Each tray of a serving robot rests on a beam that bridges two columns; with four trays, that makes 4,000 beams a year. Datum: the front column's face; the rear one's is 528 mm behind it. At both ends the beam lies on a ledge 31.75 mm deep with M4 threads 21 mm from the column, 28 mm either side of the centre line. The ledge's upright leg and its screw heads stand out 7.5 mm from the column. Three cross arms, 19 mm wide, are welded across the beam's top at 63, 248 and 418 mm and carry the tray, so nothing may stand above that face. Dishes on the tray below need the height, so the beam should stay under 20 mm deep. The worst load is 100 N on the tray's rim, 220 mm from the centre line. The screws are driven from above.

A load on the rim twists the beam as well as bending it, so it has to be a closed section. Box tube of 88.9 × 15.9 × 1.6 mm in 6061 resists twist some 300 times better than an open channel of the same wall. Under 100 N at 220 mm it sinks about 0.3 mm in bending and turns enough to lower the rim another 0.5 mm. Stress is under 10 MPa, so stiffness decides, and the shallow tube leaves height for dishes.

The tube is sawn to 511 mm. That leaves 8.5 mm at each end, 1 mm more than the ledge's screw heads need.

Screws through both walls would crush the tube and leave heads in the tray's way. The upper wall therefore has 9 mm holes, through which the M4 screws drop; they clamp only the lower wall, through 5 mm holes. Heads and driver go in from above, and the top stays flat.

The model, in CadQuery:

```python
"""Carrier: the beam under a tray. The front column's face lies at y = -208, the rear one's at y = 320, and the beam's underside at z = 0."""

import cadquery as cq

FRONT_COLUMN_D = 50
FRONT_COLUMN_Y = -233
REAR_COLUMN_D = 44
REAR_COLUMN_Y = 342
TRAY_Y0, TRAY_Y1 = FRONT_COLUMN_Y + FRONT_COLUMN_D / 2, REAR_COLUMN_Y - REAR_COLUMN_D / 2
CARRIER_W, CARRIER_H, TUBE_WALL, TUBE_R, CARRIER_GAP = 88.9, 15.875, 1.6, 1.6, 8.5  # the frame under a tray
LEDGE_SCREWS = [(-28, 21), (28, 21)]
CARRIER_SCREWS = [(x, end + way * y) for end, way in ((TRAY_Y0, 1), (TRAY_Y1, -1)) for x, y in LEDGE_SCREWS]
CARRIER_HOLE, CARRIER_KEY_HOLE = 5, 9  # the screws drop through the upper wall and clamp the lower one


def holes(spots, d, z0, z1):
    return cq.Workplane("XY", origin=(0, 0, z0)).pushPoints(spots).circle(d / 2).extrude(z1 - z0)


def tube(w, h, y0, y1):
    """Box tube along y that stands on z = 0."""
    section = cq.Workplane("XZ", origin=(0, y1, h / 2))
    bore = section.rect(w - 2 * TUBE_WALL, h - 2 * TUBE_WALL).extrude(y1 - y0)
    return section.rect(w, h).extrude(y1 - y0).edges("|Y").fillet(TUBE_R).cut(bore)


carrier = (
    tube(CARRIER_W, CARRIER_H, TRAY_Y0 + CARRIER_GAP, TRAY_Y1 - CARRIER_GAP)
    .cut(holes(CARRIER_SCREWS, CARRIER_HOLE, 0, CARRIER_H / 2))
    .cut(holes(CARRIER_SCREWS, CARRIER_KEY_HOLE, CARRIER_H / 2, CARRIER_H))
)

result = carrier
```
